- Upper half of a toy robot's head, opaque white; closed by a child without tools.
- Datum: neck axis, in the seam (z = 0); y forward.
- Lower half: meets it along an outline 84 mm wide, from y = -32.5 to 33. Its three pegs, 3.24 mm thick and 3.4 long, stand at (±30, 7) and (0, -21).
- Antennas: turn about the axis y = 5, z = 0. Each has an 8.4 mm fluted bore whose outer end lies at x = ±56.9, and a socket of 20.4 mm, whose mouth lies at x = ±42.4. They must click, stay on, and hold both halves together.
- Visor: lies behind the front wall and shows through a window about 67 mm wide that rises 13 mm above the seam. Its rear edge is at y = 15; from there a slot 1.9 mm wide runs forward to y = 21.85 above each lamp.
- Lamps: at x = ±19.8, z = -2.6, pushed into the visor from behind; backs at y = 21.6. They must not slip out.
- 150,000 a year; falls from a table.

No screws are wanted, so the antennas have to lock the head. Each ear carries the upper half of a split pin, and the lower shell carries the other half. An antenna's bore goes over both and rings them together. The half pin has a 0.6 mm barb at x = 57, just past the antenna's hub, and a ridge that clicks in its flutes.

It is an ABS moulding with a 1.7 mm wall, drawn upward. Three tubes take the lower half's pegs. The tubes' 3.2 mm bore is slightly under the pegs, so the head holds together until the antennas are on.

Ribs hanging from the roof end 0.25 mm behind the visor's edge and keep it forward against the window. Two fins, 1.2 mm thick, come down behind the lamps with 0.15 mm to spare. They reach 4.6 mm below the seam, because the lamps sit lower than it does, and they part each lamp's two leads.

The raised plate on the crown is there for looks.

CAD program (CadQuery, mm):

```python
"""Head top."""

import math
import cadquery as cq

WALL = 1.7
RIB = 1.4
DRAFT = 0.7  # degrees, on the peg tubes; ribs and fins have 0.55
SLOPE = math.tan(math.radians(DRAFT))
PLAY = 0.2  # running clearance between mouldings
TIGHT = 0.08  # on the diameter of the ears' split pins, against rattle
RIDGE_L = 2
EAR_Y = 5  # ahead of the neck
PEG_D = 3.2
PEG_L = 3.4
HEAD_X, HEAD_Y = 42, 6  # half width, and where it is widest
HEAD_REACH = dict(front=(27, 2.55), rear=(38.5, 2.85), up=(23.3, 2.5), down=(25.8, 3))  # from there, and how full the outline is toward the ears
HEAD_CORNERS = {("front", "up"): 2.85, ("rear", "up"): 2.35, ("rear", "down"): 3.4, ("front", "down"): 2.95}  # how full a section is
CROWN, CROWN_PROUD, CROWN_RIM, CROWN_DENT = [(15, 22.5, 30), (32, 7, 16), (25, -13, 30), (10, -23.5, 26)], 2.2, 6, 1.2
GOGGLE = [(0, 14.2, 110), (34.5, 9.6, 15), (32.5, -16.3, 15), (12, -17, 10), (0, -2.5, 7)]
EYE_X = 19.8
EYE_Z = -2.6
LED_Y = 21.6
LED_TUBE_Y, LED_FIN = 15, 1.2
EAR_R, EAR_X, EAR_PIN_D, EAR_PIN_X, EAR_SLOT, EAR_BARB = 10, 47, 8.4, 57, 4.2, 0.6
EAR_RIDGE = 0.3
HEAD_PEGS = [(-30, 7), (30, 7), (0, -21)]
ANTENNA_X = 42.4
SIDE = cq.Plane.YZ()
FRONT = cq.Plane(origin=(0, 0, 0), xDir=(-1, 0, 0), normal=(0, 1, 0))


def outline(corners, grow=0.0, plane="XY", height=0):
    """A closed wire through corners (u, v) or (u, v, radius), grown outward."""
    points = [cq.Vector(c[0], c[1]) for c in corners]
    turn = math.copysign(1, sum(p.cross(q).z for p, q in zip(points, points[1:] + points[:1])))
    ways = [(q - p).normalized() for p, q in zip(points, points[1:] + points[:1])]
    tips, cuts, bends = [], [], []
    for k, corner in enumerate(corners):
        a, b = ways[k - 1], ways[k]
        bend = math.atan2(a.cross(b).z, a.dot(b))
        tips.append(points[k] + cq.Vector(a.y + b.y, -a.x - b.x) * (turn * grow / (1 + a.dot(b))))
        radius = max(corner[2] + grow * math.copysign(1, bend * turn), 0.2) if len(corner) > 2 else 0
        cuts.append(radius * math.tan(abs(bend) / 2))
        bends.append(abs(bend))
    count = len(corners)
    room = [min(1, 0.96 * (tips[(k + 1) % count] - tips[k]).Length / (cuts[k] + cuts[(k + 1) % count] + 1e-9)) for k in range(count)]
    cuts = [cut * min(room[k - 1], room[k]) for k, cut in enumerate(cuts)]
    first = tips[0] - ways[-1] * cuts[0]
    wire = cq.Workplane(plane).workplane(offset=height).moveTo(first.x, first.y)
    for k in range(count):
        if cuts[k]:
            middle = tips[k] + (ways[k] - ways[k - 1]).normalized() * (cuts[k] * math.tan(bends[k] / 4))
            end = tips[k] + ways[k] * cuts[k]
            wire = wire.threePointArc((middle.x, middle.y), (end.x, end.y))
        start = tips[(k + 1) % count] - ways[k] * cuts[(k + 1) % count]
        wire = wire.lineTo(start.x, start.y)
    return wire.close()


def both(half):
    """The corners of a symmetric outline, from those of its right half."""
    return [*half, *((-c[0], *c[1:]) for c in reversed(half) if c[0])]


def oblong(u0, u1, v0, v1):
    return [(u0, v0), (u1, v0), (u1, v1), (u0, v1)]


def polar(radius, angle):
    return radius * math.cos(math.radians(angle)), radius * math.sin(math.radians(angle))


def stack(corners, levels, plane="XY"):
    """A solid through one outline at levels (height, grow)."""
    return cq.Solid.makeLoft([outline(corners, grow, plane, h).val() for h, grow in levels], True)


def pad(corners, start, end, draft=DRAFT):
    """An outline drawn from start to end, narrowing by the draft (widening, if that is negative)."""
    return stack(corners, [(start, 0), (end, -abs(end - start) * math.tan(math.radians(draft)))])


def turned(profile, plane=cq.Plane.XY(), at=(0, 0), start=0):
    """A profile of (radius, height) turned about the plane's normal."""
    solid = outline(profile, plane="XZ").revolve(360, (0, 0, 0), (0, 1, 0)).val()
    return solid.moved(cq.Location(plane) * cq.Location((at[0], at[1], 0), (0, 0, 1), start))


def rod(diameter, start, end, plane):
    """A round pin of that diameter."""
    return turned([(0, start), (diameter / 2, start), (diameter / 2, end), (0, end)], plane, start=100)


def slab(x0, x1, y0, y1, z0, z1):
    return cq.Workplane("XY", origin=(x0, y0, z0)).box(x1 - x0, y1 - y0, z1 - z0, centered=False)


def barb(diameter, high, grip, nose, land, plane):
    """Half of a split pin's head: the bore's circle, set off by the barb's height."""
    r = diameter / 2
    return turned([(0, grip), (r, grip), (r, grip + land), (0.72 * r, grip + nose), (0, grip + nose)], plane, (high, 0), start=90)


def ridge(diameter, grip, plane, high, length=RIDGE_L):
    """A ridge of 90 degrees on a prong of a split pin, just under its barb."""
    crest = diameter / 2 + high
    section = [(crest, 0), (crest - 1.2, 1.2), (crest - 1.2, -1.2)]
    return stack(section, [(grip - length - 1.8, -0.39), (grip - length, 0), (grip + 0.3, 0)], plane)


def peg_tube(root, at):
    """A tube that takes one of the lower half's pegs."""
    r = PEG_D / 2
    return turned([(r + 0.3, 0), (r + 1.3, 0), (r + 1.3 + root * SLOPE, root), (r - (root - PEG_L) * SLOPE, root), (r, PEG_L - 0.4), (r, 0.3)], at=at)


def ring(points):
    return cq.Wire.assembleEdges([cq.Edge.makeSpline(points, periodic=True, parameters=list(range(len(points) + 1)))])


def egg(inset=0.0, start=217.5):
    """The head's skin, or that moved inward: a loft through superellipses from ear to ear."""
    rings = []
    for k in range(-8, 9):
        out = math.sin(math.radians(k * 10.2))
        reach = {side: (size - inset) * (1 - abs(out) ** n) ** (1 / n) for side, (size, n) in HEAD_REACH.items()}
        points = []
        for i in range(24):
            c, s = polar(1, 15 * i + start)
            corner = ("front" if c > 0 else "rear", "up" if s > 0 else "down")
            full = (abs(c) ** HEAD_CORNERS[corner] + abs(s) ** HEAD_CORNERS[corner]) ** (-1 / HEAD_CORNERS[corner])
            points.append(cq.Vector((HEAD_X - inset) * out, HEAD_Y + full * c * reach[corner[0]], full * s * reach[corner[1]]))
        rings.append(ring(points))
    return cq.Solid.makeLoft(rings)


def ears(inset=0.0):
    side = [(EAR_R + 1.4 - inset, 30), (EAR_R + 1 - inset, ANTENNA_X - PLAY - inset - 0.2), (EAR_R - inset, ANTENNA_X - PLAY - inset), (EAR_R - inset, EAR_X - inset - 0.3, 0.5), (2, EAR_X - inset), (0, EAR_X - inset)]
    return turned([*((c[0], -c[1], *c[2:]) for c in reversed(side)), *side], SIDE, (EAR_Y, 0), start=40)


def crown(grow=0.0):
    """The outline of the plate on top of the head, with sloping sides."""
    return cq.Workplane(obj=stack(both(CROWN), [(13, grow + 3), (29, grow - 5)]))


def head_top_form(inset=0.0):
    form = cq.Workplane(obj=egg(inset))
    if inset:
        form = form.union(crown(-inset - 1).intersect(egg(inset + CROWN_DENT - CROWN_PROUD)))
    else:
        dent = cq.Workplane(obj=stack(both(CROWN), [(17, -CROWN_RIM - 3), (29, -CROWN_RIM + 1)]))
        form = form.union(crown().intersect(egg(-CROWN_PROUD)))
        form = form.cut(dent.cut(egg(CROWN_DENT - CROWN_PROUD)))
    return form.union(ears(inset))


def goggle():
    return outline(both(GOGGLE), plane=FRONT, height=12).extrude(28)


def ear_plane(side):
    return cq.Plane(origin=(0, EAR_Y, 0), xDir=(0, 0, 1), normal=(side, 0, 0))


def ear_pins():
    """The upper half of each split pin."""
    pins = cq.Workplane("XY")
    for side in (-1, 1):
        pin = cq.Workplane(obj=rod(EAR_PIN_D + TIGHT, EAR_X - 1, EAR_PIN_X, ear_plane(side)))
        pins = pins.add(pin.union(barb(EAR_PIN_D, EAR_BARB, EAR_PIN_X, 3.2, 0.6, ear_plane(side))).cut(slab(-70, 70, -20, 20, -10, EAR_SLOT / 2)))
    return pins


def ear_ridges():
    return [ridge(EAR_PIN_D, EAR_PIN_X, ear_plane(side), EAR_RIDGE) for side in (-1, 1)]


def visor_ribs():
    """Hold the visor forward by its skirt."""
    return [pad(oblong(x - 5, x + 5, LED_TUBE_Y - RIB - 0.25, LED_TUBE_Y - 0.25), 0, 30, draft=-0.55) for x in (-EYE_X, EYE_X)]


def lamp_fins():
    """Each backs a lamp and parts its leads."""
    return [pad(oblong(x - LED_FIN / 2, x + LED_FIN / 2, LED_TUBE_Y - 1, LED_Y - 0.15), EYE_Z - 2, 30, draft=-0.55) for x in (-EYE_X, EYE_X)]


cavity = head_top_form(WALL)
for rib in visor_ribs():
    cavity = cavity.cut(rib)

top = (
    head_top_form()
    .cut(cavity)
    .cut(slab(-70, 70, -60, 60, -40, 0))
    .cut(goggle())
    .union(ear_pins())
)
for prong_ridge in ear_ridges():
    top = top.union(prong_ridge)

mid_wall = head_top_form(WALL / 2)
for inner in [*lamp_fins(), *(peg_tube(30, at) for at in HEAD_PEGS)]:
    top = top.union(cq.Workplane(obj=inner).intersect(mid_wall))

result = top
```
